Last gear in the train that rolls a robot's forearm; it runs in oil. The pinion that drives it has 17 teeth of module 3, 20° pressure angle and 40 mm face, and its centre is 159 mm from ours.

The gear sits on a hollow shaft: a 110 mm seat, 41 long, behind a 120 mm shoulder. There is no key. A bought taper clamping ring, 110 × 155 × 28 mm and good for 9,000 Nm, joins the two, with its screw heads facing away from the shoulder. The output torque is 1,160 Nm rated and 2,800 Nm peak, in both directions.

We can't grind tooth flanks, so the pair needs 0.2 mm of play as cut; the pinion's teeth are already 0.075 thin. 1,500 a year.

The centre distance fixes the count: 2 × 159 / 3 - 17 = 89 teeth, on a pitch radius of 133.5 mm.

At peak torque the tooth force is 2,800 / 0.1335 = 21 kN. With a 36 mm face and a form factor of 0.45 the root sees about 430 N/mm², and 180 at the rated torque. That calls for a hard case on a tough core, so 16MnCr5, turned, hobbed and case-hardened. The quench moves the bores by more than the lip's 0.02 mm of play, so both bores and the face that meets the shoulder keep some stock and are hard-turned afterwards, with the wheel trued on its teeth. The flanks stay as they are, so I thin these teeth by the missing 0.125 mm.

The bore has two steps. For 28 mm it is 155 mm wide and holds the clamping ring. The other 8 mm is a lip that fits the 110 mm seat, centres the wheel and stops on the shaft's shoulder. About 52 mm of solid rim remains outside the ring, which takes its spreading force, so I cut no lightening holes.

The model, in FreeCAD:

```python
"""Roll wheel."""

import math

import FreeCAD as App
import Part
from FreeCAD import Vector

PLAY = 0.04  # half of it is added to the diameter of the lip's bore

MODULE = 3
TEETH = 89
WIDTH = 36
BORE = 110
THINNING = 0.125  # off each tooth's thickness
TAPER_LOCK = (BORE, 155, 28)


def polar(radius, angle):
    return Vector(radius * math.cos(math.radians(angle)), radius * math.sin(math.radians(angle)), 0)


def arc(a, b, c):
    return Part.Arc(a, b, c).toShape()


def line(a, b):
    return Part.LineSegment(a, b).toShape()


def toothed():
    """The face of a spur gear with 20 degree involute teeth and a gap on +x."""
    pitch_r, pressure = MODULE * TEETH / 2, math.radians(20)
    tip_r = MODULE * (TEETH + 2) / 2
    base_r, root_r = pitch_r * math.cos(pressure), pitch_r - 1.25 * MODULE

    def involute(r):
        return math.sqrt(max((r / base_r) ** 2 - 1, 0)) - math.acos(min(base_r / r, 1))

    def half(r):
        return math.degrees((math.pi / 2 - THINNING / MODULE) / TEETH + involute(pitch_r) - involute(r))

    def trochoid(r):
        return math.degrees((math.pi / 2 + 2.5 * math.tan(pressure) - THINNING / MODULE) / TEETH
                            - math.acos(root_r / r) + math.sqrt(r ** 2 - root_r ** 2) / pitch_r)

    start = max(base_r, pitch_r - 0.9 * MODULE)
    flank = [start + (tip_r - start) * k / 2 for k in range(3)]
    fillet = [root_r, (2 * root_r + start) / 3]
    step, edges = 360 / TEETH, []
    for k in range(TEETH):
        middle = (k + 0.5) * step
        up, down = ([polar(r, middle + side * half(r)) for r in flank] for side in (-1, 1))
        rise, fall = ([polar(r, middle + side * trochoid(r)) for r in fillet] for side in (-1, 1))
        edges += [
            arc(rise[0], rise[1], up[0]),
            arc(up[0], up[1], up[2]),
            line(up[2], down[2]),
            arc(down[2], down[1], down[0]),
            arc(down[0], fall[1], fall[0]),
            line(fall[0], polar(root_r, middle + step - trochoid(root_r))),
        ]
    return Part.Face(Part.Wire(edges))


ROLL_LIP = WIDTH - TAPER_LOCK[2]  # centres the wheel on its shaft
lock_r = TAPER_LOCK[1] / 2
lip_r = (BORE + PLAY / 2) / 2
ROLL_BORE = [
    (lock_r + 0.5, WIDTH),
    (lock_r, WIDTH - 0.5),
    (lock_r, ROLL_LIP),
    (lip_r, ROLL_LIP),
    (lip_r, 0.5),
    (lip_r + 0.5, 0),
]

wheel = toothed().extrude(Vector(0, 0, WIDTH))
profile = [Vector(0, r, z) for r, z in [(0, WIDTH), *ROLL_BORE, (0, 0), (0, WIDTH)]]
bore = Part.Face(Part.makePolygon(profile)).revolve(Vector(0, 0, 0), Vector(0, 0, 1), 360)

result = wheel.cut(bore)
Part.show(result)
```
